Design the rear end of a quadcopter that stands on it, nose up. It closes over the circuit boards and takes the landings. Heights are from the ground, radii from the long axis.

It meets an 88 mm tube at height 151.5 mm, on eight M3 threads at radius 40.4 mm, 21° either side of the x and y axes. Four metal arms, 10 mm wide, cross that seam on the diagonals, with motor wires 9 mm wide beneath them. Above each arm the tube has a wing, 14 mm thick at the seam, which this part continues. Propellers of 89 mm radius turn about radius 140 mm, at height 117 mm.

The boards fill 58 x 50 mm at the top and need an air outlet. A USB socket faces +y at height 136.8 mm. Two 1.6 mm aerials leave at height 60 mm from x ±28 mm, turned 27° from x.

One foot may take the full 11 N. The centre of mass is 200 mm up, and the ground may slope 10°. We need 300 a year, plus spares.

A 10° slope with the mass 200 mm up asks for feet at least 35 mm out each way. Four fins on the diagonals reach 43 mm after rounding, which gives 12°. They also keep the x and y sides free for air slots, aerials and USB.

It is printed in ASA for the sun, upside down on its seam. The skin is 0.9 mm. A foot's load would dent it locally, so each fin has a 3 mm root fillet and a 2.4 mm rib behind it. Two rings tie the ribs above and below the outlets, and a thick collar stiffens the open end.

Hollow fairings on the diagonals cover the arms and wires out to radius 109 mm. The eight screws sit in open channels, 6 mm wide, which pass a 5.5 mm head and its key. The aerial guides are slit, so that a cable with its plug already on can be laid in. A very hard landing on one fin can still break this piece, and it then unscrews as a spare.

The model, in build123d:

```python
"""Tail."""

import math
from functools import cache
from build123d import *

UP = (Align.CENTER, Align.CENTER, Align.MIN)
TUBE_R = 44
TAIL_SEAM = 151.5
BAND_R, BAND_H = 41, 3  # stiff band on each side of the tail seam
HOOP_H = 0.6
SIDES = (0, 90, 180, 270)
WINGS = (45, 135, 225, 315)
WING_HALF = 7
WING_ROOT = 36
EDGE_LAND, TRAILING_LAND = 1.5, 1.2
ROOT_FILLET = 6
SKIN = 0.9
FRAME_T = 2
MOTOR_Z = TAIL_SEAM - FRAME_T
TAIL = [(TUBE_R, TAIL_SEAM), (43.6, 133), (42, 111), (39.2, 93), (35.2, 75), (30.4, 60), (25, 44), (20, 30), (13.5, 12)]
TAIL_WALL = 0.9
STRINGER_T, STRINGER_DEEP, STRINGER_TOP = 2.4, 4, 122  # a rib behind each fin
TAIL_RINGS, TAIL_RING_DEEP = (35, 79), 3  # they tie the ribs on both sides of the outlets
COLLAR_WALL, COLLAR_H = 3.1, 12  # the tail's open end takes the fins' side loads
FAIRING = ((WING_ROOT, 123), (68, 131.5), (109, 131.5))  # trailing edge: radius, height
FIN = [(14, 16), (23, 0), (62.5, 0), (62.5, 28), (33, 90), (14, 90)]
FIN_ROOT_T, FIN_TIP_T, FIN_FILLET = 4.2, 2.2, 3
VENT_W, VENT_LOW, VENT_HIGH = 4.6, 42, 77
TAIL_SCREW_R, TAIL_SCREW_OFF = 40.4, 21  # degrees to each side of the x and y axes
CHANNEL_W = 6
TAIL_FLANGE = 3
AERIAL_Z, AERIAL_LEAN = 60, 27
AERIAL_ROOT = (28, 0)
COAX_D = 1.6
AERIAL_SLIT = 6
M3_CLEAR = 3.4
STACK_TOP = MOTOR_Z
DAMPER_H = 8
SPACER_H = 3
BOARD_T = 1.6
ESC_Z = STACK_TOP - (DAMPER_H + BOARD_T) / 2
FC_Z = ESC_Z - DAMPER_H - SPACER_H
FC_PLUGS = FC_Z + BOARD_T + 1.5
USB_WAY = (13, 9)  # passes the body of a micro-B plug


def polar(r, angle, z=0, across=0):
    """The point r out along that bearing, and across to the left of it."""
    c, s = math.cos(math.radians(angle)), math.sin(math.radians(angle))
    return (r * c - across * s, r * s + across * c, z)


TAIL_SCREWS = [side + way * TAIL_SCREW_OFF for side in SIDES for way in (-1, 1)]


def inside(profile, wall):
    """A profile moved in by one wall, at the same heights."""
    slopes = [(profile[max(k - 1, 0)], profile[min(k + 1, len(profile) - 1)]) for k in range(len(profile))]
    return [(r - wall * math.hypot(1, (b[0] - a[0]) / (b[1] - a[1])), z) for (r, z), (a, b) in zip(profile, slopes)]


def ogive(profile, straight_to=None, last=None):
    """A solid of revolution that leaves its first point parallel to the axis, after a straight length if there is one."""
    (r0, z0), (r1, z1) = profile[0], profile[-1]
    with BuildPart() as solid:
        with BuildSketch(Plane.XZ):
            with BuildLine():
                Spline(*profile, tangents=((0, math.copysign(1, z1 - z0)), last or (r1 - profile[-2][0], z1 - profile[-2][1])))
                foot = [(0, z0)] if straight_to is None else [(r0, straight_to), (0, straight_to)]
                Polyline((r0, z0), *foot, (0, z1), *([(r1, z1)] if r1 else []))
            make_face()
        revolve(axis=Axis.Z)
    return solid.part


def turned(outline):
    """The half section of a round piece, as (radius, height) corners."""
    with BuildSketch(Plane.XZ) as half:
        with BuildLine():
            Polyline(*outline, close=True)
        make_face()
    return half.sketch


def aerofoil(r, base, crease, edge, half, land=EDGE_LAND):
    """A section across a wing at radius r: parallel from base to crease, then two curves that close on a narrow land."""
    with BuildSketch(Plane.YZ.offset(r)) as section:
        with BuildLine():
            Polyline((-half, crease), (-half, base), (half, base), (half, crease))
            for side in (1, -1):
                Bezier((side * half, crease), (side * half, crease + 0.45 * (edge - crease)), (side * land / 2, edge))
            Line((land / 2, edge), (-land / 2, edge))
        make_face()
    return section.sketch


def fairing(top, grow=0.0):
    """The wing's trailing part along +x, which belongs to the tail; a negative grow gives its trough for the motor's wires."""
    stations = (*FAIRING[:-1], (FAIRING[-1][0] - grow, FAIRING[-1][1]))
    with BuildPart() as solid:
        loft([aerofoil(r, top, TAIL_SEAM + 1, z - 2.4 * grow, WING_HALF + grow, TRAILING_LAND) for r, z in stations], ruled=True)
    return solid.part


def hoop(inner, outer, z, high, slope=0):
    """A ring whose underside falls toward the outside by slope, or whose top rises if that is negative."""
    run = slope * (outer - inner)
    with BuildPart() as ring:
        revolve(turned([(inner, z), (outer, z - max(run, 0)), (outer, z + high - min(run, 0)), (inner, z + high)]), Axis.Z)
    return ring.part


def round_the_axis(shape, angles):
    return [Rot(0, 0, a) * shape for a in angles]


def root_edges(part, skin):
    """The edges along which wings or fairings grow out of a skin, but for those in their flat end faces."""
    return [e for e in part.edges() if (p := e @ 0.5) and 30 < math.hypot(p.X, p.Y) < TUBE_R + 0.01 and abs(abs(p.X) - abs(p.Y)) < 1.45 * WING_HALF and skin[0] < p.Z < skin[1]]


def fin():
    """The fin along +x: a thin blade that tapers to its tip and closes at its leading edge."""
    (r0, z0), (r1, z1) = FIN[4], FIN[3]
    edge = lambda r: z0 + (z1 - z0) * (r - r0) / (r1 - r0)
    with BuildPart() as blade:
        loft([aerofoil(r, -1, edge(r) * 0.4, edge(r), t / 2, 1.2) for r, t in ((FIN[0][0] - 1, FIN_ROOT_T), (r1 + 1, FIN_TIP_T))], ruled=True)
        with BuildSketch(Plane.XZ) as plan:
            Polygon(*FIN[:3], (r1, z1 + 0.5), (r0, z0 + 3), FIN[5], align=None)
            fillet(plan.vertices().group_by(Axis.Y)[0], 2)
        extrude(amount=FIN_ROOT_T, both=True, mode=Mode.INTERSECT)
    return blade.part


def fin_roots(part):
    """The long edges in which the fins' sides meet the skin."""
    skin = max(part.faces().filter_by(GeomType.REVOLUTION), key=lambda face: face.area)
    return [e for e in skin.edges() if (p := e @ 0.5).Z < FIN[4][1] + 3 and e.bounding_box().size.Z > 3 and abs(abs(p.X) - abs(p.Y)) < FIN_ROOT_T]


def channel(width, top):
    """The way of the +x tail screw and its key, open to the outside."""
    with BuildPart() as way:
        with BuildSketch(Plane.XY.offset(top)):
            with Locations((TAIL_SCREW_R + 5, 0)):
                SlotCenterToCenter(10, width)
        extrude(amount=-80)
    return way.part


@cache
def make_tail():
    top = TAIL_SEAM + 10
    room = inside(TAIL, TAIL_WALL)
    with BuildPart() as tail:
        add(ogive(TAIL, top))
        add(round_the_axis(fairing(top), WINGS))
        fillet(root_edges(tail.part, (100, top - 1)), ROOT_FILLET)
        split(bisect_by=Plane.XY.offset(TAIL_SEAM), keep=Keep.BOTTOM)
        add(round_the_axis(fin(), WINGS))
        fillet(fin_roots(tail.part), FIN_FILLET)
        # Ribs behind the fins and rings between them spread a landing over the skin
        with BuildPart(mode=Mode.PRIVATE) as ribs:
            with PolarLocations(0, 2, WINGS[0], 180):
                Box(2 * TUBE_R, STRINGER_T, STRINGER_TOP, align=UP)
            add(ogive([(TUBE_R - TAIL_WALL, TAIL_SEAM), (43, STRINGER_TOP + 6), *inside(TAIL, TAIL_WALL + STRINGER_DEEP)[2:]], top), mode=Mode.SUBTRACT)
        # The room inside, less these, the band, the collar and the channels' walls
        with BuildPart(mode=Mode.SUBTRACT):
            add(ogive(room, top))
            add(ribs.part, mode=Mode.SUBTRACT)
            for z in TAIL_RINGS:
                r = next(r1 + (r0 - r1) * (z - z1) / (z0 - z1) for (r0, z0), (r1, z1) in zip(room, room[1:]) if z1 <= z)
                add(hoop(r - TAIL_RING_DEEP, r + TAIL_RING_DEEP, z, HOOP_H, -0.9), mode=Mode.SUBTRACT)
            revolve(turned([(BAND_R, top), (BAND_R, TAIL_SEAM - BAND_H), (TUBE_R + 1, TAIL_SEAM - 2.5 * BAND_H), (TUBE_R + 1, top)]), Axis.Z, mode=Mode.SUBTRACT)
            (r0, z0), (r1, z1) = TAIL[-1], TAIL[-2]
            collar = [(r0 - COLLAR_WALL + h * (r1 - r0) / (z1 - z0), z0 + h) for h in (-1, COLLAR_H)]
            run_out = (collar[1][0] + 8, collar[1][1] + 10)
            revolve(turned([*collar, run_out, (run_out[0], z0 - 1)]), Axis.Z, mode=Mode.SUBTRACT)
            add(round_the_axis(channel(CHANNEL_W + 2 * SKIN, top), TAIL_SCREWS), mode=Mode.SUBTRACT)
        add(round_the_axis(channel(CHANNEL_W, TAIL_SEAM - TAIL_FLANGE), TAIL_SCREWS), mode=Mode.SUBTRACT)
        with Locations([polar(TAIL_SCREW_R, a, TAIL_SEAM) for a in TAIL_SCREWS]):
            Cylinder(M3_CLEAR / 2, 2 * TAIL_FLANGE + 2, mode=Mode.SUBTRACT)
        # The fairings are troughs for the phase wires
        add(round_the_axis(fairing(top, -SKIN), WINGS), mode=Mode.SUBTRACT)
        # Air outlets
        for a in SIDES:
            with BuildSketch(Plane.YZ.rotated((0, 0, a)).offset(15)):
                with Locations((0, (VENT_LOW + VENT_HIGH) / 2)):
                    RectangleRounded(VENT_W, VENT_HIGH - VENT_LOW, 1.5)
            extrude(amount=25, mode=Mode.SUBTRACT)
        # Way to the flight controller's USB socket, on the +y side
        with BuildSketch(Plane.XZ):
            with Locations((0, FC_PLUGS)):
                SlotOverall(*USB_WAY)
        extrude(amount=-TUBE_R - 1, mode=Mode.SUBTRACT)
        # Guides for the aerials, slit toward the tail: a lead's plug passes the outlet, and its aerial is then laid in
        for a in SIDES[::2]:
            with BuildSketch(Plane.XZ.rotated((0, 0, a))):
                with Locations(Pos(AERIAL_ROOT[0] - 0.2, AERIAL_Z) * Rot(0, 0, -18)):
                    Polygon((-2, -3), (2.2, -3), (2.2, 9), (1.2, 9), (-2, 1), align=None)
            extrude(amount=VENT_W / 2 + 2, both=True)
            with Locations(aerial_place(a)):
                Cylinder(COAX_D / 2 + 0.1, 16, mode=Mode.SUBTRACT)
                Box(AERIAL_SLIT, COAX_D + 0.2, 9, align=(Align.MIN, Align.CENTER, Align.CENTER), mode=Mode.SUBTRACT)
    return tail.part


def aerial_place(side, out=0):
    return Rot(0, 0, side) * Pos(*AERIAL_ROOT, AERIAL_Z) * Rot(0, 0, AERIAL_LEAN) * Rot(0, 90, 0) * Pos(0, 0, out)


result = make_tail()
```
